- Job: hold a folding toe piece on its rest stop, and bring it back after it has been knocked 85 degrees rearward.
- Datum: the axis of the 5.95 mm hinge pin.
- Fixed side: a slot 9.5 mm wide. Its floor is 5.6 mm inboard of the axis, then sweeps outboard behind it at a 25 mm radius.
- Moving side: a pocket 14 mm wide with a flat floor 7.5 mm ahead of the axis at rest. The pocket ends in a half-round 16 mm outboard.
- Torque on the toe piece: at least 35 N mm at rest, at most 200 N mm fully folded.
- Nothing may wedge between the two floors during the fold.
- Mud, water and grit; no seal.
- Needed: 5,000 a year.

A torsion coil fits round the pin and works directly between the two floors. I form it from hard 1 mm stainless 302 wire, for the wet, and passivate it.

With 7.25 turns on a 10.2 mm mean diameter it gives about 0.7 N mm per degree. Wound 63 degrees at rest it holds 44 N mm; folded, at 148 degrees, 104 N mm. The stress is then about 1,140 MPa with curvature, high but acceptable for hard wire.

The program draws the spring as fitted, already wound those 63 degrees. It must be formed with that much less wrap: 7.08 turns on a 10.45 mm mean diameter when free. Formed as drawn, it would give no torque at rest.

The coil is left-handed, so folding winds it tighter. Its bore shrinks from 9.2 to about 8.9 mm, still too wide to grip the pin, though the legs press it against one side. The pin in turn limits its drift: the outside can reach 7.2 mm from the axis, short of the floor at 7.5 mm. It is 8.4 mm long in the 9.5 mm slot, with room for the quarter turn that folding adds.

The short leg touches the swept floor only with its end, which is drawn cut square; its edge must be rounded so that it can't dig in. The long one ends in a hook, so a rounded crosspiece slides on the pocket floor and the cut end stands off it.

CAD program (FreeCAD, mm):

```python
"""Return spring, drawn as fitted at rest, wound up 63 degrees. Left-hand coil along z, from the long leg with its hook to the short leg. Folding the tip winds it tighter.

The origin is on the coil's own axis, 1.6 mm from the pin's, and y runs along the long leg.
COIL_AT, SHORT_END and LONG_END are measured from the pin's axis instead, x forward and y outboard.
"""

from math import acos, atan2, cos, degrees, radians, sin, sqrt
import FreeCAD as App
import Part
from FreeCAD import Vector

PIVOT_D = 6
STOP = 7.5
SLOT_DEPTH = 5.6
SLOT_R = 25
PIN_PLAY = 0.05
PIN_D = PIVOT_D - PIN_PLAY
WIRE, COIL_D, COIL_PITCH, COILS = 1, 10.2, 1.02, 7  # the pin keeps the coil clear of the pocket's floor, so it can't wedge
HOOK_Z, HOOK_W, HOOK_L, HOOK_R = 14.5, 6, 4, 2
LEG_SEAT = 32  # degrees up the slot's floor to the end of the short leg
COIL_SEAT = 102  # the direction in which its legs push the coil at rest, until it bears on the pin


def polar(r, angle):
    return Vector(r * cos(radians(angle)), r * sin(radians(angle)), 0)


def leg(end, side):
    """The angle at which a leg of the spring leaves the coil, and its length, for an end at that place from the pin's axis."""
    end = end - COIL_AT
    return degrees(atan2(end.y, end.x) + side * acos(COIL_D / 2 / end.Length)), sqrt(end.Length**2 - COIL_D**2 / 4)


COIL_AT = polar((COIL_D - WIRE - PIN_D) / 2, COIL_SEAT)
SHORT_END = Vector(0, SLOT_R - SLOT_DEPTH, 0) + polar(SLOT_R - WIRE / 2, -90 - LEG_SEAT)  # on the floor of the arm's slot
LONG_END = Vector(STOP - WIRE / 2, HOOK_Z, 0)  # on the floor of the tip's pocket
(SHORT_AT, SHORT_LEG), (LONG_AT, LONG_LEG) = leg(SHORT_END, 1), leg(LONG_END, -1)
WRAP = 360 * COILS + LONG_AT - SHORT_AT
COIL_L = COIL_PITCH * WRAP / 360

r = COIL_D / 2
bend_y = LONG_LEG - HOOK_R  # where both bends of the hook have their centres
bend = HOOK_R * sqrt(0.5)
hook_end = Vector(r, LONG_LEG - HOOK_L, HOOK_W)
p1 = Vector(r, bend_y, HOOK_W)
p2 = Vector(r, LONG_LEG, HOOK_W - HOOK_R)
p3 = Vector(r, LONG_LEG, HOOK_R)
p4 = Vector(r, bend_y, 0)
hook = [
    Part.makeLine(hook_end, p1),
    Part.Arc(p1, Vector(r, bend_y + bend, HOOK_W - HOOK_R + bend), p2).toShape(),
    Part.makeLine(p2, p3),
    Part.Arc(p3, Vector(r, bend_y + bend, HOOK_R - bend), p4).toShape(),
    Part.makeLine(p4, Vector(r, 0, 0)),
]
coil = Part.makeHelix(COIL_PITCH, COIL_L, r, 0, True)
coil_end = coil.Vertexes[-1].Point
short_leg = Part.makeLine(coil_end, coil_end + polar(SHORT_LEG, -WRAP - 90))
path = Part.Wire(hook + coil.Edges + [short_leg])

profile = Part.Wire(Part.makeCircle(WIRE / 2, hook_end, Vector(0, 1, 0)))
result = path.makePipeShell([profile], True, False, 0)
Part.show(result)
```
